- Stop water from entering a servo along its three-core lead, under a metre of water for half an hour.
- Datum: the bottom of a round seat in the metal case, 8.0 mm across and 3.5 mm deep.
- Behind the seat's bottom the cores pass a slot of 6.2 × 2.2 mm.
- In front, a pressed-in metal ring with a 6.4 mm bore stops 1.5 mm above the bottom. Its flange closes the seat at 3.5 mm, with an outlet of 4.8 × 1.8 mm.
- Cores: 1.5 mm across each, touching one another at the outlet.
- Liquid silicone is added round the cores before the ring goes in.
- Grease and mud may reach it. 5,000 a year.

One hole round three touching cores would leave gaps between them. So the cores part here: three holes on a 2.0 mm pitch leave webs of 0.7 mm, and each hole is 1.3 mm for a 1.5 mm core. The outer cores still pass the slot behind.

The sealing band is a disc 8.2 mm across, 0.1 mm a side over the seat. It is 1.8 mm thick, and the metal ring squeezes it to 1.5 mm, which drives it harder against the wall. Chamfers of 0.3 mm help it in.

An oblong sleeve, 6.4 × 3.2 mm, spans the ring's bore and reaches the flange. Its 5.4 × 1.5 mm slot leads the cores toward the outlet and holds the silicone that pots them.

NBR stands grease and stretches over the cores. It is pressed in a shut mould, parted at the shoulder between disc and sleeve so that the band carries no flash.

The model, in OpenSCAD:

```openscad
// Cable seal. Free size. Its band seals on the case's seat, and each hole on one core.

$fn = 96;

WIRE_D = 1.5;
GLAND_BORE = 6.4;
SEAT_DEPTH = 3.5;
// tight in the case's seat, where the gland's shank squeezes it by a sixth
CABLE_SEAL_D = 8.2;
CABLE_SEAL_L = 1.8;
CABLE_SEAL_TAPER = 0.3;
// the seal's sleeve leads the cores to the gland's slot
SLEEVE_W = 3.2;
SLEEVE_SLOT = 5.4;
CORE_PITCH = 2.0;
CORE_HOLE = 1.3;

eps = 0.01;

module slot(length, width) {
    hull()
        for (side = [-1, 1])
            translate([side * (length - width) / 2, 0])
                circle(d = width);
}

module band() {
    r = CABLE_SEAL_D / 2;
    rotate_extrude()
        polygon([
            [0, 0],
            [r - CABLE_SEAL_TAPER, 0],
            [r, CABLE_SEAL_TAPER],
            [r, CABLE_SEAL_L - CABLE_SEAL_TAPER],
            [r - CABLE_SEAL_TAPER, CABLE_SEAL_L],
            [0, CABLE_SEAL_L]
        ]);
}

module seal() {
    difference() {
        union() {
            band();
            translate([0, 0, CABLE_SEAL_L - eps])
                linear_extrude(SEAT_DEPTH - CABLE_SEAL_L + eps)
                    slot(GLAND_BORE, SLEEVE_W);
        }
        translate([0, 0, CABLE_SEAL_L])
            linear_extrude(SEAT_DEPTH - CABLE_SEAL_L + eps)
                slot(SLEEVE_SLOT, WIRE_D);
        for (k = [-1, 0, 1])
            translate([k * CORE_PITCH, 0, -eps])
                cylinder(d = CORE_HOLE, h = CABLE_SEAL_L + 2 * eps);
    }
}

seal();
```
